A travelling carriage has a welded inner frame with the drive in it, and an outer side plate that holds the rollers. The part asked for joins the two, and lets the side plate come off.

- Frame side: the ends of two cross tubes, each 50.8 mm wide and 63.5 mm high, with outer faces 470 mm apart. On the machine's left side a flat guide shoe is screwed to each outer face, and reaches past the tube's end to 2.5 mm from the plate.
- Plate side: a flat 12.7 mm steel plate with four 11 mm holes on one level line, at ±55 and ±160 mm from the carriage's middle. The line is at the tubes' mid-height.
- The drive can push with 3,900 N along the travel; assume that one side takes it all. The push enters the frame at the rack's pitch line, at the carriage's middle and 135 mm below the line of holes, and the teeth (20°) lift the frame with 1,420 N.
- Nothing may stand out past the plate's inner face except the part itself.
- Quantity: 160 a year.

Removable plate, welded frame: the part needs threads on one side and weldable steel on the other. A length of S235 flat bar does both, 15.875 x 63.5 x 470 mm, sawn and then drilled and tapped in a jig.

Height and length match the two tubes, so they meet the bar edge to edge and can be welded round. The ends of the tubes' outer walls are bevelled first, as the weld there is ground flush for the guide shoes. Four M10 threads go right through at ±55 and ±160 mm. The outer pair lies 24 mm inside the tubes' inner walls, clear of the welds.

An M10 x 25 screw through the 12.7 mm plate engages 12.3 mm of thread and ends inside the bar. If one side takes the whole 3,900 N, each screw joint carries 975 N along the travel. The lever of 135 mm adds 527 N m, which puts 527,000 x 160 / (2 x (160² + 55²)) = 1,470 N up or down on an outer joint, and the teeth's lift adds 355 N. Together that is 2,070 N across the worst joint. Tightened to 40 N m, an M10 screw clamps with about 20 kN, which at a friction of 0.15 holds 3,000 N.

The part in OpenSCAD (millimetres):

```openscad
// Side bar.

$fn = 96;

PAD = 15.875;
FRAME_L = 470;
FRAME_H = 63.5;
FRAME_HOLES = [-160, -55, 55, 160];
HOLE_D = 10;
eps = 0.01;

difference() {
    cube([PAD, FRAME_L, FRAME_H], center = true);
    for (y = FRAME_HOLES)
        translate([0, y, 0])
            rotate([0, 90, 0])
                cylinder(d = HOLE_D, h = PAD + 2 * eps, center = true);
}
```
